A robot's ankle is moved by a rod, and this crank drives the rod from a small joint drive that gives 80 N m at peak and swings 40° either way from square to the rod. The drive's face carries a 12 mm centring boss 3 mm high, a 5 mm dowel standing 4 mm out at 21 mm radius on the crank's line, and six M4 threads evenly round a 32 mm circle, the first 30° from that line. The rod's ball joint is 12 mm wide with an 8 mm bore; it must sit 45 mm from the axis with its middle 16 mm above the face. The fixed shin lies 2 mm below the face, all round the drive. Build sixty a year for indoor use.

The rod asks 80 / 0.045 = 1.8 kN across the crank, and at 40° a further 1.5 kN along it. The ball's middle sits 12.5 mm above the plate's middle, so the pull along the crank bends the plate. At its narrowest, 26 × 7 mm beside the boss, this gives about 90 MPa. The force across twists the same section to about 60 MPa of shear. 7075 carries both easily and keeps the moving crank light.

It is milled from block: a 7 mm plate, 52 mm round the drive and tapering to 20 mm at the end. A 13 mm boss rises to 10 mm above the drive's face, just where the ball's side comes. It is tapped M8 right through, so one screw through the ball clamps it.

The M4 heads are countersunk flush, out of the rod end's way. Should the screws ever slip, the dowel takes 80 / 0.021 = 3.8 kN, or about 280 MPa on the 2.7 mm of its hole between the lead-in and the pin's 0.8 mm end chamfer. The underside is flat and keeps the 2 mm gap to the shin.

CAD program (CadQuery, mm):

```python
"""Ankle crank. z is the drive's axis, the drive's output face lies at z = 8, and the tapped boss is on +x.
The ankle's drive is stronger than the arm's but has the same output face, so ARM gives the holes."""

import math
import cadquery as cq

LEAD = 0.5
CLEARANCE = {2.5: 2.9, 3: 3.4, 4: 4.5, 5: 5.5, 6: 6.6, 8: 9}
COUNTERSINK = 2.24  # x the thread, ISO 10642

ARM_OUTPUT_CIRCLE = 32
ARM_FACE = 8
ARM_CENTRE = 12
ARM_DOWEL = 5
ARM_DOWEL_R = 21
SHIN_SLOT = 20
ANKLE_CRANK = 45
ANKLE_CRANK_THICK = 7
ANKLE_ROD_X = 44
ROD_END_BALL = 12
ARM_PLATE_R = 28


def polar(r, angle):
    return r * math.cos(math.radians(angle)), r * math.sin(math.radians(angle))


boss = ANKLE_ROD_X - ROD_END_BALL / 2 - SHIN_SLOT
hub_r, end_r = ARM_PLATE_R - 2, 10
tangent = math.degrees(math.acos((hub_r - end_r) / ANKLE_CRANK))
hub_x, hub_y = polar(hub_r, tangent)
end_x, end_y = polar(end_r, tangent)

# plate
part = (
    cq.Workplane("XY", origin=(0, 0, ARM_FACE))
    .moveTo(hub_x, -hub_y)
    .lineTo(ANKLE_CRANK + end_x, -end_y)
    .threePointArc((ANKLE_CRANK + end_r, 0), (ANKLE_CRANK + end_x, end_y))
    .lineTo(hub_x, hub_y)
    .threePointArc((-hub_r, 0), (hub_x, -hub_y))
    .close()
    .extrude(ANKLE_CRANK_THICK)
)

# output screws, countersunk on the far face
part = (
    part.faces(">Z")
    .workplane(origin=(0, 0, 0))
    .polarArray(ARM_OUTPUT_CIRCLE / 2, 30, 360, 6)
    .cskHole(CLEARANCE[4], COUNTERSINK * 4, 90)
)

# centring spigot and dowel, with a lead on the output face
part = (
    part.faces("<Z")
    .workplane(origin=(0, 0, 0))
    .cskHole(ARM_CENTRE, ARM_CENTRE + 2 * LEAD, 90)
    .faces("<Z")
    .workplane(origin=(ARM_DOWEL_R, 0, 0))
    .cskHole(ARM_DOWEL, ARM_DOWEL + 2 * LEAD, 90)
)

# boss, tapped M8 right through
part = (
    part.faces(">Z")
    .workplane(origin=(ANKLE_CRANK, 0, 0))
    .circle(6.5)
    .extrude(boss - ARM_FACE - ANKLE_CRANK_THICK)
    .faces(">Z")
    .workplane(origin=(ANKLE_CRANK, 0, 0))
    .hole(8)
)

result = part
```
